This single-use tube holds and measures 4 mL of water-based culture; it is 75 mm long, 12.0 to 12.4 mm across over its top 10 mm, and needs visible marks every 0.1 mL from 1 to 4 mL. Measured down from the rim, its polyethylene push-on cap has a 10.0 mm plug reaching 3.3 mm, with a 10.3 mm sealing bead centred at 2.7 mm, six catches on a 12.1 mm circle at 2.9 mm and a skirt ending at 13 mm; 3 mm higher, the catches must rest on the mouth's outer edge, and six pads on a 12.22 mm circle, 4.9 mm below the catches, must keep the cap on. Twenty million a year go into 12.7 mm holes and hard adapters with a 6.35 mm radius floor, at 1,400 x g with a 0.7 g cap, after irradiation at 25 kGy and between -20 and 70 °C.

Reading through the wall calls for a clear material that survives irradiation, so I use medical polystyrene, injection moulded to control the bore. The bore is 10.1 mm at the mouth, which makes the 10.3 mm bead 0.25 mm tight where it sits. A chamfer 0.5 mm wide leads it in.

A lip 12.4 mm across and 2.5 mm high gives the catches an edge to stand on, and ends just above them when the cap is down. It also stops the pads from lifting off.

Inside and outside taper by 0.5 degrees a side for release, with an even 1.04 mm wall. The 4 mL mark then falls 13.5 mm below the rim, clear of the skirt. The domed tip is sharper than the adapter's floor and bears at one spot, so it thickens to 1.8 mm.

The 31 ticks are placed from the inside volume. They are only 0.05 mm deep because the tube must slide past them out of a straight cavity.

The part in CadQuery (millimetres):

```python
"""Tube; z runs up from the tip of the dome, so the rim is at 75."""

from math import pi, radians, tan
import cadquery as cq

TUBE_LENGTH = 75
TUBE_D, TUBE_D_HEIGHT = 12, 65  # 12x75 standard: 12 to 12.4 from there up, for rack and rotor holes of 12.7 to 13
BORE_D = 10.1  # at the mouth: the sealing face
TUBE_TAPER = tan(radians(0.5))
DOME_HEIGHT = 6.5
DOME_STEP = 0.1  # the faint ring where dome and wall meet
TIP_WALL = 1.8  # at the gate, where the spinning tube bears on its adapter
LIP_D, LIP_HEIGHT, LIP_EDGE = 12.4, 2.5, 0.2  # stiffens the mouth and holds the cap
LEAD_IN = 0.5  # width of the chamfer in the mouth
LEAD_DEPTH = LEAD_IN / tan(radians(30))
MARKS = range(1000, 4001, 100)
TICK_ARCS = {1000: 48, 500: 35, 100: 24}  # degrees round the tube: whole, half and tenth millilitres
TICK_END = max(TICK_ARCS.values()) / 2
TICK_WIDTH = 0.3
TICK_DEPTH = 0.05


def tube_r(z):
    return TUBE_D / 2 - (TUBE_D_HEIGHT - z) * TUBE_TAPER


def bore_r(z):
    return BORE_D / 2 - (TUBE_LENGTH - z) * TUBE_TAPER


def level(microlitres):
    """Height of the liquid: half an ellipsoid in the dome, and a cone above it."""
    r = bore_r(DOME_HEIGHT)
    in_dome = 2 / 3 * pi * r**2 * (DOME_HEIGHT - TIP_WALL)
    surface_r = (r**3 + 3 * TUBE_TAPER * (microlitres - in_dome) / pi) ** (1 / 3)
    return DOME_HEIGHT + (surface_r - r) / TUBE_TAPER


dome_r, ring_z = tube_r(DOME_HEIGHT) - DOME_STEP, DOME_HEIGHT + 2 * DOME_STEP
lip_r, lip_z = LIP_D / 2 - LIP_HEIGHT * TUBE_TAPER, TUBE_LENGTH - LIP_HEIGHT
throat_z = TUBE_LENGTH - LEAD_DEPTH
tick_r = (TICK_WIDTH**2 / 4 + TICK_DEPTH**2) / (2 * TICK_DEPTH)

# Dome, tapered wall and lip
tube = (
    cq.Workplane("XZ")
    .moveTo(0, 0)
    .ellipseArc(dome_r, DOME_HEIGHT, 270, 360)
    .lineTo(tube_r(ring_z), ring_z)
    .lineTo(tube_r(lip_z), lip_z)
    .lineTo(lip_r, lip_z + LIP_EDGE)
    .lineTo(LIP_D / 2, TUBE_LENGTH)
    .lineTo(0, TUBE_LENGTH)
    .close()
    .revolve(360, (0, 0, 0), (0, 1, 0))
    .edges("%CIRCLE")
    .filter(lambda e: e.radius() > TUBE_D / 2)
    .fillet(LIP_EDGE)
)

# Bore and chamfered mouth
bore = (
    cq.Workplane("XZ")
    .moveTo(0, TIP_WALL)
    .ellipseArc(bore_r(DOME_HEIGHT), DOME_HEIGHT - TIP_WALL, 270, 360)
    .lineTo(bore_r(throat_z), throat_z)
    .lineTo(bore_r(throat_z) + LEAD_IN, TUBE_LENGTH)
    .lineTo(0, TUBE_LENGTH)
    .close()
    .revolve(360, (0, 0, 0), (0, 1, 0))
    .edges(cq.selectors.NearestToPointSelector((0, 0, throat_z)))
    .fillet(LEAD_IN)
)
tube = tube.cut(bore)

# Ticks: shallow, round-bottomed and matt
for mark in MARKS:
    arc = next(degrees for step, degrees in TICK_ARCS.items() if mark % step == 0)
    z = level(mark)
    tick = (
        cq.Workplane("XZ")
        .moveTo(tube_r(z) - TICK_DEPTH + tick_r, z)
        .circle(tick_r)
        .revolve(arc, (0, 0, 0), (0, 1, 0))
        .rotate((0, 0, 0), (0, 0, 1), TICK_END - arc)
    )
    tube = tube.cut(tick)

result = tube
```
